Two ball bearings sit in a block and stand 0.5 mm above its top face. This cover keeps them there. All sizes are from the shaft's axis and the bearings' upper face.

- Press only on the outer rings, which are 26 mm outside; leave at least the inner 20 mm in diameter open.
- A lock nut, 17 mm in diameter and 8 mm high, turns with the shaft in the middle.
- The block's top reaches 21 mm from the axis on three sides and 33 mm on the fourth, with four M3 threads on a 28 mm square, 6.5 mm deep.
- A rotating coupling of 30 mm diameter begins 13 mm above.
- Upward thrust on the bearings: 720 N, at most 2,150 N.
- Clean, dry surroundings; one piece a year.

Because the bearings stand proud, the cover bridges a 0.5 mm gap and works as a small bending plate. That sets its thickness.

Four M3 screws tightened to 0.6 Nm pull with about 1 kN each. The 4 kN in all exceeds the thrust of 2,150 N, so the rings stay clamped. Across the middle, beside the hole, the section is 16 × 5 mm, or 67 mm³. Half the clamping force acts over 14 − 7.6 = 6.4 mm: 2,000 × 6.4 / 67 = 190 MPa. Aluminium 6061-T6 takes that, but not screws tightened to their limit, so the torque belongs on the assembly sheet.

The plate is 38 mm square with 4 mm corners, 2 mm inside the block's nearest edges. Its 22 mm hole presses on a band 2 mm wide on the outer rings and clears the lock nut by 2.5 mm all round. With 5 mm of thickness and 3 mm screw heads it stays under the coupling. It is milled from plate in two set-ups.

CAD program (CadQuery, mm):

```python
"""Head cover."""

import cadquery as cq

CLEARANCE = {3: 3.4, 4: 4.5, 5: 5.5, 6: 6.6}
HEAD_BLOCK_W = 42
HEAD_COVER_T = 5
HEAD_COVER_BOLTS = 28


cover = (
    cq.Workplane("XY")
    .rect(HEAD_BLOCK_W - 4, HEAD_BLOCK_W - 4)
    .extrude(HEAD_COVER_T)
    .edges("|Z")
    .fillet(4)
)
cover = cover.cut(cq.Workplane("XY").circle(22 / 2).extrude(HEAD_COVER_T))
cover = cover.cut(
    cq.Workplane("XY")
    .rarray(HEAD_COVER_BOLTS, HEAD_COVER_BOLTS, 2, 2)
    .circle(CLEARANCE[3] / 2)
    .extrude(HEAD_COVER_T)
)

result = cover
```
